The zoom camera of a robot's pan and tilt head sits in a box that is open underneath, and this part closes the box and carries the camera. With the tilt axis as origin and x forward, the box's lower rim lies 21 mm below the axis and measures from x = -36 to 50 and 25 mm to each side, with M3 threads at x = -32 and 44, 21 mm out. The camera, 75 g, stands level with that rim and has M3 threads on the centre line at x = 0 and 26. The head tilts 90° both ways above a round barrel whose surface is 59 mm from the axis, and between two flat cheeks 25.5 mm to each side of the middle, and nothing may touch them. It works in rain; we build 60 a year.

The load is only 75 g, so stiffness at the joint and the swing past the barrel decide the shape. It is a flat plate of 3 mm 5052 sheet, laser cut and anodised black, with no bends.

Its outline follows the box's rim, 86 × 50 mm with 2 mm corners, so there is no ledge to hold water. The far lower edge passes at √(50² + 24²) = 55.5 mm from the tilt axis, which leaves 3.5 mm to the barrel. Each cheek is 0.5 mm from the plate's side, and the play of an M3 screw in a 3.4 mm hole can take 0.2 mm of that, so the plate is lined up with the rim before its screws are tightened.

Four 3.4 mm holes near the corners fix it to the box. They are up to 76 mm apart, and bare metal doesn't keep rain out over that length, so the plate is bedded on the rim in non-setting sealant, renewed each time the box is opened. Two more on the centre line hold the camera. These open into the box, so their screws get the same sealant under the heads. The camera is screwed to the plate first and both go in together, so it can be wired and serviced outside the box.

The part in CadQuery (millimetres):

```python
"""Camera floor. x and y are measured from the tilt axis; z = 0 is the plate's underside, 24 mm below that axis."""

import cadquery as cq

CLEAR = {2: 2.4, 3: 3.4, 4: 4.5, 5: 5.5, 6: 6.6, 8: 9}
BOTH = (1, -1)


def paired(points):
    return [(x, s * y) for x, y in points for s in BOTH]


CASE_BACK = -36
CASE_FRONT = 50
CASE_HALF = 25
CASE_FLOOR_SCREWS = paired([(-32, 21), (44, 21)])
ZOOM_SCREWS = [(0, 0), (26, 0)]

floor = (
    cq.Workplane("XY")
    .center((CASE_BACK + CASE_FRONT) / 2, 0)
    .rect(CASE_FRONT - CASE_BACK, 2 * CASE_HALF)
    .extrude(3)
    .edges("|Z")
    .fillet(2)
)
screw_holes = (
    cq.Workplane("XY")
    .pushPoints(CASE_FLOOR_SCREWS + ZOOM_SCREWS)
    .circle(CLEAR[3] / 2)
    .extrude(3)
)

result = floor.cut(screw_holes)
```
